Pilots tell where a small quadcopter is by four green lights on top of its arms. The lamps are on a circuit board inside; you bring their light to the outside. Heights are from the board's upper face, on the lamp's axis.

The shell over each lamp has a round hole of 2.28 mm. Its inner face is at 6.4 mm, a flat boss 4.0 mm in diameter. Its outer face round the hole is at 8.1 mm, in a shallow hollow whose rim is at about 8.6 mm. Don't rise above that rim, or the light will get scratched and knocked. Leave at least 1 mm over the board for the lamp.

The piece is fitted from inside before the shell goes on, and must never come out through the hole. Four to an aircraft, so 400,000 a year.

Since it goes in from inside and must not escape outward, the guide is a round rod with a collar. The collar, 3.4 mm across and 1 mm thick, comes up against the shell's inner face at 6.4 mm and can't pass the 2.28 mm hole. Glue fills the 0.04 mm a side round the 2.2 mm rod.

The rod runs from 1.2 mm to 8.55 mm over the board. Its foot is close to the lamp, to catch most of the light. Its top stands about 0.4 mm out of the hollow's floor, and ends level with the rim beside it.

Clear green acrylic carries light well and gives the colour itself. Moulded in polished steel, it needs no finishing. The mould parts at the collar and the gate is on the collar's edge, so neither leaves a mark in the light's path. Below the collar the rod tapers slightly, to leave the mould.

CAD program (OpenSCAD, mm):

```openscad
// Light guide. The board's upper face is at z = 20.8, and the lamp's axis is z.

$fn = 96;

wall = 1.0;
guide_d = 2.2;
guide_top = 29.35;
guide_seat = 27.2;
guide_collar = 3.4;
guide_foot = 22;

// A solid of revolution about z from its (radius, z) corners.
module turned(points) {
    rotate_extrude()
        polygon(points);
}

module guide() {
    turned([
        [0, guide_foot],
        [guide_d / 2 - 0.08, guide_foot],
        [guide_d / 2, guide_seat - wall],
        [guide_collar / 2, guide_seat - wall],
        [guide_collar / 2 - 0.03, guide_seat],
        [guide_d / 2, guide_seat],
        [guide_d / 2, guide_top - 0.25],
        [guide_d / 2 - 0.25, guide_top],
        [0, guide_top]
    ]);
}

guide();
```
